A robot thumb pinches objects against the index finger with 6 N, and this part is its soft fingertip; 500 are needed a year, for dry indoor work on glass and tools. It sits on a PC-ABS core that is 9.6 mm wide and 8 mm deep at 13 mm from the tip's joint, measured along the tip, and ends at 19.5 mm. The pinch lands about 20 mm from the joint, on the gripping side. A 2 mm link pin, 7.7 mm from the joint on the tip's back, is pressed in from the side after this part is on, and the joint itself must stay free to turn.

The pinch lands just beyond the end of the core, so the rubber has to be thick there. The cap ends at 24 mm, 4.5 mm past the core. On the gripping side it is about 3.6 mm thick at 13 mm from the joint, where it can shape itself to the object. On the flanks about 2 mm is enough. The back, which grips nothing, has 1.8 mm there and thins to 1.1 mm near the joint.

I choose silicone, which grips glass without marking it. It is pressed onto the primed core in a two-part mould and cures at 90 °C, which the core's plastic bears. Bonded all over, it needs no rim or undercut to hold it.

Toward the joint the cap is cut back along a curved outline. That leaves the joint free and the link pin's place bare, so the pin can be pressed in without touching the rubber.

CAD program (CadQuery, mm):

```python
"""Thumb cap. The origin is in the tip's joint, whose axis is y. The tip's length points 50 degrees up from +x toward +z, its gripping side toward -x and +z.
In the rows, z runs along the tip and x toward the gripping side."""

import math
import cadquery as cq

DRAFT = 1
TIP_SLOPE = 50
TIP_ROWS = [(-4, -10.8, 4.8, 7, 3, 2.6), (2, -10.8, 4.4, 7, 3, 2.6), (7, -10.8, 3.3, 6.9, 3, 2.5), (13.5, -10.8, 2.6, 6.8, 2.9, 2.4), (19, -10.7, 0.3, 6, 2.7, 2.3),
            (22.2, -10, -2.3, 4.6, 2.5, 2.2), (23.6, -8.6, -4.6, 2.6, 2.3, 2.2), (24, -7.4, -6, 0.9, 2.2, 2.2)]
TIP_CORE_ROWS = [(-4, -9.8, 2.8, 5.4, 3.6, 3), (6, -9.6, 1.4, 5.2, 3.6, 3), (13, -9, -1, 4.8, 3.2, 3), (19.5, -7.9, -3.9, 3.2, 2.6, 2.6)]
TIP_ROOT = [(-9, 7), (-2.2, 4.8, 1), (4.1, 4.3, 3.9), (4.6, -2.4, 5), (6.9, -6.4, 3), (12, -11), (0, -20), (-12, -10)]  # bare where the tip link's pin is pressed in


def outline(corners, y):
    """A wire through the corners, in x and z at this y; a third number rounds that corner. The first corner is sharp."""
    points = [cq.Vector(*c[:2]) for c in corners]
    wire = cq.Workplane("XZ", origin=(0, y, 0)).moveTo(points[0].x, points[0].y)
    for k, (c, p) in enumerate(zip(corners, points)):
        if k == 0:
            continue
        if len(c) == 2:
            wire = wire.lineTo(p.x, p.y)
            continue
        a, b = points[k - 1] - p, points[(k + 1) % len(points)] - p
        u, v = a.normalized(), b.normalized()
        half = math.acos(u.dot(v)) / 2
        room = [side.Length * (0.49 if len(other) > 2 else 0.98) for side, other in ((a, corners[k - 1]), (b, corners[(k + 1) % len(points)]))]
        back = min(c[2] / math.tan(half), *room)
        r = back * math.tan(half)
        start, end = p + u * back, p + v * back
        middle = p + (u + v).normalized() * (r / math.sin(half) - r)
        wire = wire.lineTo(start.x, start.y).threePointArc((middle.x, middle.y), (end.x, end.y))
    return wire.close().val()


def side_cutter(corners, half=12):
    """A side outline drawn out to both sides with draft: it widens outward."""
    grow = half * math.tan(math.radians(DRAFT))
    points = [cq.Vector(*c[:2]) for c in corners]
    turn = math.copysign(1, sum(a.cross(b).z for a, b in zip(points, points[1:] + points[:1])))
    outer = []
    for k, (c, p) in enumerate(zip(corners, points)):
        u, v = (p - points[k - 1]).normalized(), (points[(k + 1) % len(points)] - p).normalized()
        q = p + (u + v).cross(cq.Vector(0, 0, turn)) * (grow / (1 + u.dot(v)))
        outer.append((q.x, q.y, *c[2:]))
    return cq.Solid.makeLoft([outline(c, y) for y, c in ((-half, outer), (0, corners), (half, outer))], True)


def even(rows, count):
    """Rows at even steps, on curves that pass through the given ones and never overshoot them."""
    steps = [math.hypot(b[0] - a[0], max(abs(v - u) for u, v in zip(a[1:4], b[1:4]))) for a, b in zip(rows, rows[1:])]
    rates = [[(v - u) / h for u, v in zip(a, b)] for a, b, h in zip(rows, rows[1:], steps)]
    slopes = [rates[0], *([2 * p * q / (p + q) if p * q > 0 else 0 for p, q in zip(a, b)] for a, b in zip(rates, rates[1:])), rates[-1]]
    out = []
    for i in range(count):
        s, k = i * sum(steps) / (count - 1), 0
        while k < len(steps) - 1 and s > steps[k]:
            s, k = s - steps[k], k + 1
        t, h = s / steps[k], steps[k]
        out.append([(1 + 2 * t) * (1 - t) ** 2 * a + t * (1 - t) ** 2 * h * p + t * t * (3 - 2 * t) * b + t * t * (t - 1) * h * q
                    for a, b, p, q in zip(rows[k], rows[k + 1], slopes[k], slopes[k + 1])])
    return out


def section(row, spans=10):
    """The outline of a row, in a back and a front half that meet at the widest line."""
    z, x0, x1, half, mid, back, front = row
    edges = []
    for deep, power in ((x0 - mid, back), (x1 - mid, front)):
        fine = []
        for k in range(401):
            t = k * math.pi / 400
            rise = math.sin(t) ** (2 / power) if 0 < k < 400 else 0
            out = half * math.copysign(abs(math.cos(t)) ** (2 / power), math.cos(t))
            fine.append(cq.Vector(mid + deep * rise, out, z))
        run = [0]
        for a, b in zip(fine, fine[1:]):
            run.append(run[-1] + (b - a).Length)
        points, i = [fine[0]], 0
        for k in range(1, spans):
            s = run[-1] * k / spans
            while run[i + 1] <= s:
                i += 1
            points.append(fine[i] + (fine[i + 1] - fine[i]) * ((s - run[i]) / (run[i + 1] - run[i])))
        points.append(fine[-1])
        ways = [cq.Vector(way * deep, 0, 0).normalized() * (run[-1] / spans) for way in (1, -1)]
        edges.append(cq.Edge.makeSpline(points, tangents=ways, parameters=list(range(spans + 1)), scale=False))
    return cq.Wire.assembleEdges(edges)


def limb(rows):
    """The full rows of a limb that is the same on both sides."""
    return [(z, x0, x1, half, (x0 + x1) / 2, back, front) for z, x0, x1, half, back, front in rows]


ALONG_TIP = cq.Location((0, 0, 0), (0, 1, 0), 90 - TIP_SLOPE) * cq.Location((0, 0, 0), (0, 0, 1), 180)


def skin(rows, count):
    """A smooth solid along the tip through the rows."""
    return cq.Solid.makeLoft([section(row).moved(ALONG_TIP) for row in even(limb(rows), count)])


result = (
    cq.Workplane(obj=skin(TIP_ROWS, 20))
    .cut(cq.Workplane(obj=side_cutter(TIP_ROOT)))
    .cut(cq.Workplane(obj=skin(TIP_CORE_ROWS, 8)))
)
```
